Inside an ion pump, two anodes must be joined electrically. Each ends in a flat stainless strap, 0.8 thick and 20 wide. Taking the pump's middle as datum, the straps' facing sides lie at ±71.8 mm along its length, square to it.

At 30 from the middle a vertical stainless post, 8 in diameter and weighing 64 g, has to be held by the connection; it brings in the supply and can be drilled to suit. The whole sits at 5 kV, carries 50 mA, and stands in ultra-high vacuum that is baked at 150 °C. Earthed parts of the pump are no nearer than 22 mm from the axis. Nothing inside may outgas, trap air or come loose, as the pump is welded shut. Annual need: 40.

At 50 mA any wire would conduct well enough, so stiffness and cleanliness choose the part. A solid 304L rod of 4 mm holds the post without sagging: its 0.63 N makes less than 25 N mm, or about 4 MPa. It also leaves the 8 mm post 2 mm of metal on each side of the cross hole.

The rod is 143.6 long, sawn square, so its ends butt against both straps and can be welded there. The post is slid on first and welded to the rod as well, since it could otherwise turn and slide on it; a weld on one side of the post only leaves the cross hole open to the vacuum. Stainless to stainless needs no filler or solder, which would outgas in the bake. A solid rod has no inside to trap air, as a tube would.

On the axis it keeps 20 mm from the nearest earthed part. It has no other features.

The part in build123d (millimetres):

```python
"""Anode bus, drawn along Z about its middle; in the pump it lies level, along the pump's length."""

from collections import namedtuple
from build123d import *

Tube = namedtuple("Tube", "d wall")
YOKE_Y = 117
CELL = Tube(22.2, 0.5)
CELL_COLUMNS = 4
STRAP_T = 0.8
ANODE_L = CELL_COLUMNS * CELL.d
BUS_D = 4
BUS_L = 2 * (YOKE_Y - STRAP_T) - ANODE_L


def rounds(d, start, end, at=((0, 0),), plane=Plane.XY, mode=Mode.ADD):
    """Round bosses along the plane's normal."""
    with BuildSketch(plane.offset(start)) as sketch:
        with Locations(*at):
            Circle(d / 2)
    extrude(sketch.sketch, end - start, dir=plane.z_dir, mode=mode)


with BuildPart() as part:
    rounds(BUS_D, -BUS_L / 2, BUS_L / 2)

result = part.part
```
